- Roof of a robot's lower chassis and floor of the open slot that its laser scanner looks through. The slot is wiped clean of disinfectant.
- Datum: centre of the underside; front is −y.
- Below, tapped M6: pillars at (±170, ±120), (±122, −172); suspension blocks at (±138, ±24).
- Above, tapped M6: Ø17 posts at (±102, −55), (±129, 75). They carry 350 N in all.
- Each suspension block pushes up with 173 N, and with 317 N at full travel.
- Scanner: Ø75, passing through at (0, −153). Its bracket hangs below on M4 screws at (±60, −131), (±60, −175).
- Cable bushes for 20 mm holes: (±129, 102), (106, −18). The last one holds a Ø16 downpipe.
- A cover ring lies on the edge, with M3 screws from above at radius 233, at 10°, 90° and 170° from +x. From Ø477 outward its underside slopes down round the plate. The drum outside is Ø486 inside.
- Needed: 300 a year.

The plate links posts, pillars and suspension blocks that don't stand over one another, so it works in bending. It is 5 mm mild steel, laser-cut, tapped and powder coated. The same thickness gives the M4 and M3 screws full threads without nuts.

The ten screws into pillars and blocks are countersunk. Their 13.5 mm sinks go 3.5 mm deep, which the plate can take, and the slot's floor stays smooth for wiping.

The scanner is taller than the slot, so it hangs below and rises through a 78 mm hole, with 1.5 mm free all round.

The diameter is 476 mm. This leaves 5 mm to the drum's wall but only 0.5 mm to the cover ring's slope, so the plate can't grow. It still puts 5 mm of steel between the centres of the cover ring's screws and the edge.

CAD program (build123d, mm):

```python
"""Top plate."""

import math
from build123d import *

PLATE_T = 5
TOP_D = 476
PILLARS = [(s * x, y) for x, y in ((170, -120), (170, 120), (122, -172)) for s in (-1, 1)]  # the battery slides out between the front two
POSTS = [(s * x, y) for x, y in ((102, -55), (129, 75)) for s in (-1, 1)]
GROMMETS, GROMMET_HOLE = [(-129, 102), (129, 102)], 20  # the harness crosses the slot behind the rear posts
DOWNPIPE_AT = (106, -18)  # it crosses the slot behind the right front post
CLEAR = {3: 3.4, 4: 4.5, 5: 5.5, 6: 6.6}
SINK_D = 13.5  # for ISO 10642 M6
TRACK = 374
AXLE_FLAT_END = -31
BLOCK_W = 36
GUIDE_X = TRACK / 2 + AXLE_FLAT_END - BLOCK_W / 2
BRIDGE_SCREW_Y = 24
LIDAR_D = 75
LIDAR_Y = -153
CRADLE_HALF = 44
CRADLE_SCREWS = [(s * (CRADLE_HALF + 16), y) for s in (-1, 1) for y in (-22, 22)]
TRIM_SCREW_R, TRIM_SCREW_ANGLES = 233, (10, 90, 170)  # the rim lifts to free the shells
STANDING = (Align.CENTER, Align.CENTER, Align.MIN)


def polar(radius, degrees, z=0):
    return radius * math.cos(math.radians(degrees)), radius * math.sin(math.radians(degrees)), z


def about(centre, points):
    return [(centre[0] + x, centre[1] + y) for x, y in points]


BRIDGE_SCREWS = [(s * GUIDE_X, y) for s in (-1, 1) for y in (-BRIDGE_SCREW_Y, BRIDGE_SCREW_Y)]
TRIM_SCREWS = [polar(TRIM_SCREW_R, a)[:2] for a in TRIM_SCREW_ANGLES]

with BuildPart() as plate:
    Cylinder(TOP_D / 2, PLATE_T, align=STANDING)
    with Locations((0, LIDAR_Y)):
        Hole(LIDAR_D / 2 + 1.5)
    with Locations(*GROMMETS, DOWNPIPE_AT):
        Hole(GROMMET_HOLE / 2)
    with Locations(*POSTS):
        Hole(CLEAR[6] / 2)
    with Locations(*about((0, LIDAR_Y), CRADLE_SCREWS)):
        Hole(4 / 2)
    with Locations(*TRIM_SCREWS):
        Hole(3 / 2)
    with Locations(*[(x, y, PLATE_T) for x, y in PILLARS + BRIDGE_SCREWS]):
        CounterSinkHole(CLEAR[6] / 2, SINK_D / 2, counter_sink_angle=90)

result = plate.part
```
